The upper and lower tiers of a trailer's ABS body meet at a waist 466 mm wide and 697 mm long, and each tier needs an inner edge there by which the two can be screwed together, sealed against rain and taken apart again. The tiers' skins, 3 mm thick, are bonded to these pieces; a foam seal 7 mm wide runs between them, starting 9 mm inside the waist's outline; and eight M5 screws sit 22 mm inside it, up to 275 mm apart, with nuts whose 7 mm bodies go into the upper piece. From outside, the joint should read as a groove 7 mm deep, and two pieces per trailer make 400 a year.

Both pieces can be the same flat ring, so I rout them from 3 mm ABS sheet. A laser would melt the edges and give off toxic fumes, hydrogen cyanide among them. ABS bonds well to the ABS skins, moves with them in heat and takes the same paint. Flat sheet also gives the seal a truer face than a formed edge would.

The outer edge follows the waist 7 mm inside its outline, which makes the groove. The ring is 25 mm wide. That holds the seal, then the screws, and leaves about 6 mm of material inside each hole. The screws sit inside the seal, so rain that enters the groove doesn't reach them.

Eight 7.1 mm holes take the bodies of M5 rivet nuts in the upper ring and give the screws free room in the lower one. With screws up to 275 mm apart, 3 mm sheet alone would bow between them; the bonded skins stiffen it.

CAD program (build123d, mm):

```python
"""Seam flange."""

import math
from build123d import *

PEAK = 0.06  # the outline comes to a slight peak at both ends, so that the skins, formed in left and right halves, leave their moulds
BELT_PLAN = (-92, 160, 601, 233, 3.4, 2.6)
WAIST_INSET = 7
FLANGE_T = 3
FLANGE_W = 25
SEAM_SCREW_INSET = 22
SEAM_SCREW_ANGLES = (27, 90, 128, 160)


def ring(plan, z, inset=0):
    """A closed line round the body, as a function of the angle from the tail. z is a height, or a row of heights."""
    tail, widest, nose, half, tail_n, nose_n = plan

    def point(angle):
        s, c = math.sin(math.radians(angle)), math.cos(math.radians(angle))
        n, reach = (tail_n, widest - tail) if c > 0 else (nose_n, nose - widest)
        r = (abs(s) ** n + abs(c) ** n) ** (-1 / n)
        x, height = (half - inset) * r * s, z
        if isinstance(z, tuple):
            last = len(z) - 1
            k, u = divmod(angle * last / 180, 1)
            weights = ((1 - u) ** 3, 3 * u**3 - 6 * u * u + 4, -3 * u**3 + 3 * u * u + 3 * u + 1, u**3)
            height = sum(w * z[last - abs(last - abs(int(k) + i - 1))] for i, w in enumerate(weights)) / 6
        return Vector(x, widest - (reach - inset - PEAK * (math.hypot(x, 6) - 42)) * r * c, height)

    return point


def loop(line):
    """The ring as a closed spline, with its seam on the left flank."""
    return Edge.make_spline([line(a) for a in range(-90, 270, 5)], periodic=True, parameters=list(range(73)))


def plan_face(plan, z, inset=0):
    return Face(Wire([loop(ring(plan, z, inset))]))


SIDES = (-1, 1)
SEAM_SCREWS = [tuple(ring(BELT_PLAN, 0, SEAM_SCREW_INSET)(s * a))[:2] for a in SEAM_SCREW_ANGLES for s in SIDES]

with BuildPart() as flange:
    with BuildSketch():
        add(plan_face(BELT_PLAN, 0, WAIST_INSET))
        add(plan_face(BELT_PLAN, 0, WAIST_INSET + FLANGE_W), mode=Mode.SUBTRACT)
        with Locations(*SEAM_SCREWS):
            Circle(3.55, mode=Mode.SUBTRACT)
    extrude(amount=FLANGE_T)

result = flange.part
```
